Inside the reactor cabinet, two cross bearers carry the slides that load four coating tubes, and one of them also the tubes' door lifts; each bearer needs three upright supports, 360 a year in all. A support stands on a sleeper 160 mm wide whose top is 210 above the floor, and reaches the underside of the bearer at 1,410, a tube 100 wide with outer corners of radius 16. Each tube's slide and door lift together press on the bearer with up to 5 kN, and the middle support is to be reckoned with three of the four, 15 kN, in an air-conditioned hall.

This is a plain strut, so I saw it from square tube and weld it in at both ends. Its length is 1,410 − 210 = 1,200.

The bearer's corners leave a flat of 100 − 2 × 16 = 68 underneath. A 60 mm tube lands on it with all four walls, while an 80 mm one would hang over the radii and leave gaps to fill with weld.

With a wall of 3 the tube has about 660 mm² of steel, so 15 kN gives 23 MPa against a yield of 235 for S235. Buckling is no concern at this length: π² × 210,000 × 350,000 / 1,200² is about 500 kN, far more than the load. A thicker wall would only add weight.

It has no holes, as nothing is screwed to it, and is powder coated together with the frame.

The part in build123d (millimetres):

```python
"""Bearer leg."""

import functools
from collections import namedtuple
from build123d import *

RIGHT = (1, 0, 0)
BACK = (0, 1, 0)
UP = (0, 0, 1)
CUT = Mode.SUBTRACT
SKIRT = 130  # floor to the underside of every cabinet
Section = namedtuple("Section", "w h wall")
RAIL = Section(60, 60, 3)
FLAT_BEARER = Section(100, 60, 8)
BEAM = Section(160, 80, 8)


def spaced(count, pitch):
    return [(k - (count - 1) / 2) * pitch for k in range(count)]


SLEEPER_Z = SKIRT + BEAM.h
BEARER_Z = 1470
TIE_SLOT = (12, 6, 24)
TIE_HOLE = 7
S235 = "mild steel S235"
WHITE = "#f2f2f2 paint"
PIECES = {}


def listed(entry):
    def mark(make):
        make = functools.cache(make)
        folder = make.__name__.removeprefix("make_")
        make.piece = folder.replace("_", " ").capitalize()
        PIECES[make.piece] = entry if "bought" in entry else {"folder": folder, **entry}
        return make
    return mark


def made(material, finish, **more):
    return listed({"material": material, "finish": finish, **more})


def rods(starts, way, d, length, mode=Mode.ADD):
    if starts:
        with Locations(*[Plane(p, z_dir=way) for p in starts]):
            Cylinder(d / 2, length, align=(Align.CENTER, Align.CENTER, Align.MIN), mode=mode)


def drill(starts, way, d, depth):
    rods(starts, way, d, depth, CUT)


@functools.cache
def rounded(w, h, r):
    with BuildSketch() as outline:
        RectangleRounded(w, h, r)
    return outline.face()


def bosses(starts, way, w, h, r, length, mode=Mode.ADD):
    """Bars with round corners; w lies along x, or along y if the bars run along x."""
    extrude([Plane(p, x_dir=BACK if way[0] else RIGHT, z_dir=way) * rounded(w, h, r) for p in starts], length, dir=way, mode=mode)


def openings(cuts, z0, z1):
    """Cuts round (x, y, d) and square (x, y, w, h) openings from z0 to z1."""
    for size in dict.fromkeys(cut[2:] for cut in cuts):
        starts = [(*cut[:2], z0) for cut in cuts if cut[2:] == size]
        if len(size) == 1:
            drill(starts, UP, *size, z1 - z0)
        else:
            bosses(starts, UP, *size, min(2 * (z1 - z0), min(size) / 4), z1 - z0, CUT)


@functools.cache
def hollow_section(section):
    w, h, wall = section
    with BuildSketch() as outline:
        RectangleRounded(w, h, 2 * wall)
        RectangleRounded(w - 2 * wall, h - 2 * wall, wall, mode=CUT)
    return outline.face()


def box_tube(length, section=RAIL, top=(), bottom=(), ties=()):
    """Hollow section along x about its middle, with holes (x, y, d) in its +z and -z walls, and pairs of holes (x, wall) for cable ties."""
    with BuildPart() as tube:
        extrude(Plane.YZ.offset(-length / 2) * hollow_section(section), length)
        openings(top, section.h / 2 - 2 * section.wall, section.h / 2)
        openings(bottom, -section.h / 2, 2 * section.wall - section.h / 2)
        for x, wall in ties:
            drill([(x, k * wall[2], k * wall[1]) for k in spaced(2, TIE_SLOT[2])], wall, TIE_HOLE, max(section))
    return tube.part


@made(S235, WHITE)
def make_bearer_leg():
    return box_tube(BEARER_Z - FLAT_BEARER.h - SLEEPER_Z)


result = make_bearer_leg()
```
